This base carries a small robot arm on a stand and brings in its supply; 500 are needed a year. Take the stand face and the vertical axis as datum: the first drive's 83.98 mm spigot enters 9 mm deep from a joint face at 52 mm, with fifteen M3 threads 4.5 mm below that face and a 3 mm clocking pin at the rear, all covered by a 91 mm bore rubber band with an inner bead. The stand has four M8 bolts on a 132 mm circle at 45° and 5 mm dowels at x ±60, y 34 (rear). A rear supply socket, 20 mm up, needs an 18 mm hole and four M3 screws on a 20 mm square; a 44 × 29.4 mm hexagonal panel, 23 mm up in front, hides a spare 18 mm entry. A 2.5 mm bottom cover, on four M3 screws at 45° on a 90 mm circle, must clear the stand. Loads are 155 N m tipping and 107 N m twist, at IP54, within 170 mm diameter.

The foot must pass 155 N m into four bolts and still be hollow for cables. I sand cast it in A356 on one core, then mill, drill and paint it, because the hollow and the outer pockets would waste most of a billet.

With two bolts pulling across 93 mm, each carries 155 / (2 × 0.0933) = 830 N. The arm turns all round, and over a diagonal, the worst case, one bolt pulls across 132 mm and carries 155 / 0.132 = 1170 N. The bolts clamp a rim 14 mm thick from open pockets, so a key reaches them from above. The pockets have 2° draft.

The casting stands on four pads. Between them a 3 mm relief takes the 2.5 mm cover and leaves 0.5 mm to the stand.

The top socket is 84 mm in bore with a 4 mm neck wall and a groove for the band's bead. The front is milled flat 56 mm from the axis, with a 4.5 mm recess for the panel. At the rear a niche 30 mm wide keeps the supply socket inside the 151 mm disc.

CAD program (build123d, mm):

```python
"""Foot."""

import math
from dataclasses import dataclass
from functools import cache
from build123d import *

LEAD = 0.5
TIGHT = 0.02
PITCH = {2: 0.4, 2.5: 0.45, 3: 0.5, 5: 0.5, 6: 1, 8: 1, 10: 0.75}
CLEAR = {2: 2.4, 2.5: 2.9, 3: 3.4, 8: 9}
SUNK_HEAD, SUNK_BY = 6.72, 0.15  # ISO 10642 M3, and how far it lies under the face
NECK, NECK_STEP, NECK_WALL, SOCKET_LEDGE = 9, 2, 4, 4
RADIAL_THREAD = 7
SLOT_WIDTH = 3.1
SLOT_DEPTH = 6.3
BRANCH_LESS = 0.5
BAND_GROOVE = 0.8
WALL = 3
CAST_FILLET = 2.2
GEAR_AT = 4
GEAR_SCREW = 20
GEAR_THREAD = 8
RACE_THREAD = 5.5
INSERT_D = 5
INSERT_THREAD = 7.2
SEAL_STEP = 0.5
SEAL_WEB = (0.75, 1)
CLIPS = {16: (1, 1.1, 15.2), 19: (1.2, 1.3, 18)}  # DIN 471, by shaft: thickness, width and diameter of the groove
SPRING_GAP = 0.8
FLOAT = 0.3
SLIDE = 0.02
PLATE_LIP = 0.9
PLATE_SCREW = 16
LEG_THICK = 7
ENCODER_ROOM = 9
HEAT_FLOOR = 3
BOSS_HEIGHT = 2
BOARD = 1.6
BOARD_RADIUS = 31.5
BOARD_POSTS = 28
POST = 5


@dataclass(frozen=True)
class Drive:
    """One size of joint. The first three rows place what shows from outside."""
    name: str
    d: float; front: float; branch: float; back: float; blend: float  # body; joint face, socket and crown from where the axes cross
    seam: float; slant: float; cap_d: float; rim_d: float; arch: float  # cap
    post_radius: float; post_angles: tuple; cable_angle: float
    screws: int; gear_screws: int; hat_holes: int  # places in a socket's ring of screws, in the circular spline and in the hat
    gear: int; spline_d: float; spline_circle: float; spline_width: float; cup_d: float; race_width: float; hat: float; hat_screw: int
    roller: float; roller_circle: float; ratings: tuple  # output bearing; dynamic and static kN, tilting N m
    stator_d: float; stator_bore: float; stack: float; end_turns: float; watts: int; wire: float
    inner: str; bearing: int; journal: float; bearing_d: float; bearing_width: float; seal_width: float
    brake_d: float; brake_height: float; brake_torque: float
    rated: float; peak: float
    gear_grams: int; motor_grams: int; brake_grams: int
    inserts: bool = False  # the hat's screws go into thread inserts

    r = property(lambda s: s.d / 2)
    branch_r = property(lambda s: (s.d - BRANCH_LESS) / 2)
    neck_r = property(lambda s: s.r - NECK_STEP)
    socket_r = property(lambda s: s.neck_r - NECK_WALL)
    spigot_r = property(lambda s: s.socket_r + TIGHT / 2)
    output_r = property(lambda s: s.socket_r - SLIDE / 2)
    mouth_r = property(lambda s: s.socket_r - SOCKET_LEDGE)
    bore_r = property(lambda s: s.r - WALL)
    output_seal_r = property(lambda s: s.bore_r + SEAL_STEP)
    hat_radius = property(lambda s: s.bore_r - 3)
    hat_thread = property(lambda s: (INSERT_D, INSERT_THREAD) if s.inserts else (3, GEAR_THREAD))
    race_at = property(lambda s: GEAR_AT + s.spline_width)
    gear_seat = property(lambda s: s.race_at + s.race_width + s.hat)
    wave_at = property(lambda s: GEAR_AT + 1)
    wave_end = property(lambda s: s.race_at + 4)
    output_head = property(lambda s: s.race_at + RACE_THREAD - 1 - GEAR_SCREW)
    face_ring_r = property(lambda s: s.spline_circle / 2 - 2.5)
    seal_r = property(lambda s: s.journal / 2 + 3)
    seal_web_r = property(lambda s: s.seal_r - SEAL_WEB[0])
    seal_floor = property(lambda s: s.front_bearing - SEAL_WEB[1])
    lip_r = property(lambda s: s.bearing_d / 2 - 1.25)
    hub_r = property(lambda s: s.journal / 2 - 0.5)
    clip = property(lambda s: CLIPS[2 * s.hub_r])
    rotor_r = property(lambda s: s.journal / 2 + 1.5)
    front_bearing = property(lambda s: s.gear_seat + s.seal_width + 0.5)
    web_end = property(lambda s: s.front_bearing + s.bearing_width)
    stack_at = property(lambda s: s.web_end + 0.5 + s.end_turns)
    plate_at = property(lambda s: s.stack_at + s.stack + s.end_turns + 0.5)
    plate_radius = property(lambda s: s.bore_r - 3.5)
    notch_at = property(lambda s: s.stator_d / 2 - 5)
    rear_bearing = property(lambda s: s.plate_at + PLATE_LIP + FLOAT)
    brake_at = property(lambda s: s.rear_bearing + s.bearing_width + SPRING_GAP)
    plate_thread = property(lambda s: round(PLATE_SCREW + 1 + s.plate_at - s.brake_at))
    brake_radius = property(lambda s: s.brake_d / 2 - 3)
    brake_top = property(lambda s: s.brake_at + s.brake_height)
    heat_at = property(lambda s: s.brake_top + ENCODER_ROOM)
    heat_r = property(lambda s: BOARD_RADIUS if s.board_on_posts else s.bore_r - 0.5)
    leg_radii = property(lambda s: (s.post_radius - LEG_THICK / 2, s.post_radius + LEG_THICK / 2))
    board_at = property(lambda s: s.heat_at + HEAT_FLOOR + BOSS_HEIGHT)
    board_on_posts = property(lambda s: s.post_radius == BOARD_POSTS)
    post_at = property(lambda s: s.board_at + BOARD if s.board_on_posts else s.heat_at + HEAT_FLOOR)
    boss_at = property(lambda s: s.post_at + POST)
    crown = property(lambda s: s.front + s.back)


LARGE = Drive("Large", d=96, front=60, branch=66, back=68.5, blend=8,
              seam=35.5, slant=20, cap_d=96.8, rim_d=100.4, arch=5,
              post_radius=40, post_angles=(0, 108, 252), cable_angle=27, screws=16, gear_screws=16, hat_holes=12,
              gear=20, spline_d=70, spline_circle=62, spline_width=7.5, cup_d=51, race_width=15.5, hat=3, hat_screw=25,
              roller=5, roller_circle=70, ratings=(14.6, 22, 187),
              stator_d=76, stator_bore=48, stack=24, end_turns=5, watts=400, wire=2.1,
              inner="Large", bearing=6804, journal=20, bearing_d=32, bearing_width=7, seal_width=4,
              brake_d=64, brake_height=15, brake_torque=1.6, rated=52, peak=107, gear_grams=810, motor_grams=720, brake_grams=265, inserts=True)
FOOT_RADIUS, FOOT_RIM, FOOT_HEIGHT, FOOT_SHOULDER, FOOT_FRONT, FOOT_DRAFT = 75.5, 14, 52, 48.5, 56, 2
BOLT_RADIUS, BOLT_ANGLES, POCKET_AT, POCKET_CORNER = 66, (45, 135, 225, 315), 32, 14
BOSS_TOP, BOSS_CHAMFER, RIM_BLEND, POCKET_BLEND = 41.5, 8, 5, 1.2
PANEL_AT = 23
PANEL_WIDTH = 45
PANEL_TOP = 31
PANEL_HEIGHT = 30
PANEL_CORNER = 2.2
PANEL_RECESS = 4.5
RELIEF_HALF = 26.5
RELIEF_RADIUS = 50
RELIEF = 3
BOTTOM_SCREWS = 45
ROOM_HALF, ROOM_RADIUS, ROOM_ENDS, ROOM_ROOF = 22, 39, 47, 37
DOWELS, DOWEL_D, DOWEL_DEPTH = ((-60, 34), (60, 34)), 5, 7
SERVICE_HOLE = 18  # behind the panel, for a second cable entry
INLET_FACE = 53
INLET_AT = 20
INLET_HOLE = 18
INLET_NICHE = 30
NICHE_CORNER = 4.5
INLET_SCREWS = 20


def sin(degrees):
    return math.sin(math.radians(degrees))


def cos(degrees):
    return math.cos(math.radians(degrees))


def tan(degrees):
    return math.tan(math.radians(degrees))


def ring(radius, angles, z=0):
    """Points on a circle about z."""
    return [(radius * cos(a), radius * sin(a), z) for a in angles]


def spaced(count, start=0):
    return [start + 360 * k / count for k in range(count)]


def corners(points):
    """A profile with its corners worked out. A point's third number is a chamfer or, if negative, a radius.
    Gives (r, z, arc): the radius of the arc that arrives there, positive if it turns left, or 0 after a straight line."""
    path = []
    for before, (r, z, *size), after in zip(points[-1:] + points, points, points[1:] + points[:1]):
        if not size:
            path.append((r, z, 0))
            continue
        here = Vector(r, z)
        back, on = (Vector(*before[:2]) - here).normalized(), (Vector(*after[:2]) - here).normalized()
        reach = size[0] if size[0] > 0 else -size[0] / tan(back.get_angle(on) / 2)
        arc = 0 if size[0] > 0 else math.copysign(size[0], on.cross(back).Z)
        start, end = here + back * reach, here + on * reach
        path += [(start.X, start.Y, 0), (end.X, end.Y, arc)]
    return path


def section(points, plane=Plane.XZ):
    """The face inside a closed profile, ready to revolve about z."""
    path = corners(list(points))
    with BuildSketch(plane) as sketch:
        with BuildLine():
            for start, (r, z, arc) in zip(path[-1:] + path, path):
                if arc:
                    RadiusArc(start[:2], (r, z), -arc)
                elif math.dist(start[:2], (r, z)) > 1e-6:
                    Line(start[:2], (r, z))
        make_face()
    return sketch.sketch


def sleeve(inner, outer, z0, z1, edge=None):
    """Profile of a plain ring."""
    edge = (edge,) if edge else ()
    return [(inner, z0, *edge), (outer, z0, *edge), (outer, z1, *edge), (inner, z1, *edge)]


def turned(points):
    with BuildPart() as body:
        revolve(section(points), Axis.Z)
    return body.part


def tap_drill(d):
    return d - PITCH[d]


def drill_depth(d, thread):
    return thread + 2 * PITCH[d]


@cache
def tapped(d, thread):
    """A blind tapped hole that goes down from z = 0."""
    core, depth = tap_drill(d) / 2, drill_depth(d, thread)
    return turned([(0, 0), (d / 2, 0), (d / 2, -thread), (core, -thread), (core, -depth), (0, -depth - core / tan(70))])


@cache
def plain(d, depth):
    """A plain hole that goes down from z = 0."""
    return turned(sleeve(0, d / 2, -depth, 0))


@cache
def sunk(d, head, depth):
    """A hole with a 90 degree countersink that is head across at z = 0."""
    return turned([(0, 1), (head / 2 + 1, 1), (d / 2, (d - head) / 2), (d / 2, -depth), (0, -depth)])


def cut(tool, *places):
    with Locations(*places):
        add(tool, mode=Mode.SUBTRACT)


def upward(points):
    """Places at which a hole goes up, or a screw is driven from below."""
    return [Pos(*point) * Rot(180, 0, 0) for point in points]


def radial(radius, angle, z):
    """A place on a round face, its z pointing outward."""
    return Rot(0, 0, angle) * Pos(radius, 0, z) * Rot(0, 90, 0)


def radial_angles(s):
    """The screws of a socket; the first place of the ring is the pin's."""
    return spaced(s.screws)[1:]


@cache
def socket(s):
    """What is cut from a casting for a socket that opens toward +z: band seat with its groove, bore, screw holes and the pin's slot."""
    floor, edge = s.neck_r - BAND_GROOVE, BAND_GROOVE - NECK
    with BuildPart() as room:
        revolve(section([(0, 2), (0, -NECK), (s.socket_r, -NECK), (s.socket_r, -LEAD), (s.socket_r + LEAD, 0), (s.neck_r, 0),
                         (s.neck_r, edge), (floor, edge), (floor, -NECK), (s.r + 1, -NECK), (s.r + 1, 2)]), Axis.Z)
        with Locations(*[radial(s.neck_r - SUNK_BY, a, -NECK / 2) for a in radial_angles(s)]):
            add(sunk(CLEAR[3], SUNK_HEAD, NECK_WALL + 1))
        with Locations((s.neck_r - NECK_WALL / 2, 0, 0)):
            Box(NECK_WALL + 2, SLOT_WIDTH, 2 * SLOT_DEPTH)
    return room.part


FRONT_PLANE = Plane.XZ.offset(FOOT_FRONT)
INLET_PLACE = Pos(0, INLET_FACE, INLET_AT) * Rot(-90, 0, 0)
INLET_POINTS = [(x * INLET_SCREWS / 2, y * INLET_SCREWS / 2) for x in (-1, 1) for y in (-1, 1)]
FOOT_SOCKET = Pos(0, 0, FOOT_HEIGHT) * Rot(0, 0, 90)


def panel_outline(less=0):
    """The hexagon of the foot's recess, about its middle."""
    top, side, high = PANEL_TOP / 2 - 0.6 * less, PANEL_WIDTH / 2 - 1.1 * less, PANEL_HEIGHT / 2 - less
    return [(x, y, less - PANEL_CORNER) for x, y in ((side, 0), (top, high), (-top, high), (-side, 0), (-top, -high), (top, -high))]


def cross(half, radius):
    """The shape that the foot's four pads leave between them."""
    with BuildSketch() as sketch:
        Rectangle(2 * FOOT_RADIUS + 10, 2 * half)
        Rectangle(2 * half, 2 * FOOT_RADIUS + 10)
        Circle(radius)
    return sketch.sketch


def bolt_pocket():
    with BuildPart() as pocket:
        with BuildSketch(Plane.XY.offset(FOOT_RIM)):
            with Locations((POCKET_AT, POCKET_AT)):
                RectangleRounded(FOOT_RADIUS, FOOT_RADIUS, POCKET_CORNER, align=Align.MIN)
        extrude(amount=FOOT_HEIGHT - NECK - FOOT_RIM - 0.5, taper=-FOOT_DRAFT)
        fillet(pocket.edges().group_by(Axis.Z)[0], CAST_FILLET)
    return pocket.part


@cache
def foot_body(stock=0):
    """The foot's cast outside, with machining stock below and above."""
    shoulder, lean = FOOT_HEIGHT - NECK, tan(FOOT_DRAFT)
    with BuildPart() as body:
        revolve(section([(0, -stock), (FOOT_RADIUS + stock * lean, -stock), (FOOT_RADIUS - FOOT_RIM * lean, FOOT_RIM, -RIM_BLEND), (FOOT_SHOULDER, shoulder),
                         (LARGE.branch_r, shoulder), (LARGE.branch_r - 0.4, FOOT_HEIGHT + stock), (0, FOOT_HEIGHT + stock)]), Axis.Z)
        side = POCKET_AT + 2
        extrude(section([(-side, 1), (side, 1), (side, BOSS_TOP, BOSS_CHAMFER + 2), (-side, BOSS_TOP, BOSS_CHAMFER + 2)]), FOOT_FRONT + 5, dir=(0, -1, 0))
        cut(bolt_pocket(), *[Rot(0, 0, a) for a in spaced(4)])
        fillet(body.edges(Select.NEW), POCKET_BLEND)
    return body.part


@cache
def foot_room(below=1):
    """The cored hollow of the foot"""
    wide = FOOT_RADIUS - 9
    with BuildPart() as room:
        revolve(section([(0, -below), (wide, -below), (wide, FOOT_RIM), (wide - 20, ROOM_ROOF), (0, ROOM_ROOF)]), Axis.Z)
        extrude(cross(ROOM_HALF, ROOM_RADIUS), FOOT_HEIGHT, both=True, mode=Mode.INTERSECT)
        Box(2 * FOOT_RADIUS, 2 * ROOM_ENDS, 2 * FOOT_HEIGHT, mode=Mode.INTERSECT)
        revolve(section(sleeve(0, LARGE.mouth_r, 1, FOOT_HEIGHT - NECK + 1)), Axis.Z)
    return room.part


with BuildPart() as foot:
    add(foot_body())
    split(bisect_by=FRONT_PLANE, keep=Keep.BOTTOM)
    add(foot_room(), mode=Mode.SUBTRACT)
    cut(socket(LARGE), FOOT_SOCKET)
    extrude(cross(RELIEF_HALF, RELIEF_RADIUS), RELIEF, mode=Mode.SUBTRACT)
    extrude(section(panel_outline(), FRONT_PLANE.shift_origin((0, -FOOT_FRONT, PANEL_AT))), PANEL_RECESS, dir=(0, 1, 0), mode=Mode.SUBTRACT)
    cut(plain(SERVICE_HOLE, 15), Pos(0, -FOOT_FRONT, PANEL_AT) * Rot(90, 0, 0))
    with BuildSketch(Plane(INLET_PLACE)):
        with Locations((0, -INLET_NICHE / 2)):
            RectangleRounded(INLET_NICHE, 2 * INLET_NICHE, NICHE_CORNER)
    extrude(amount=FOOT_RADIUS, mode=Mode.SUBTRACT)
    cut(plain(INLET_HOLE, 12), INLET_PLACE)
    cut(plain(3, 9), *[INLET_PLACE * Pos(*point) for point in INLET_POINTS])
    cut(plain(CLEAR[8], FOOT_RIM), *ring(BOLT_RADIUS, BOLT_ANGLES, FOOT_RIM))
    cut(plain(DOWEL_D, DOWEL_DEPTH), *upward(DOWELS))
    cut(tapped(3, RADIAL_THREAD + 2), *upward(ring(BOTTOM_SCREWS, BOLT_ANGLES, RELIEF)))

result = foot.part
```
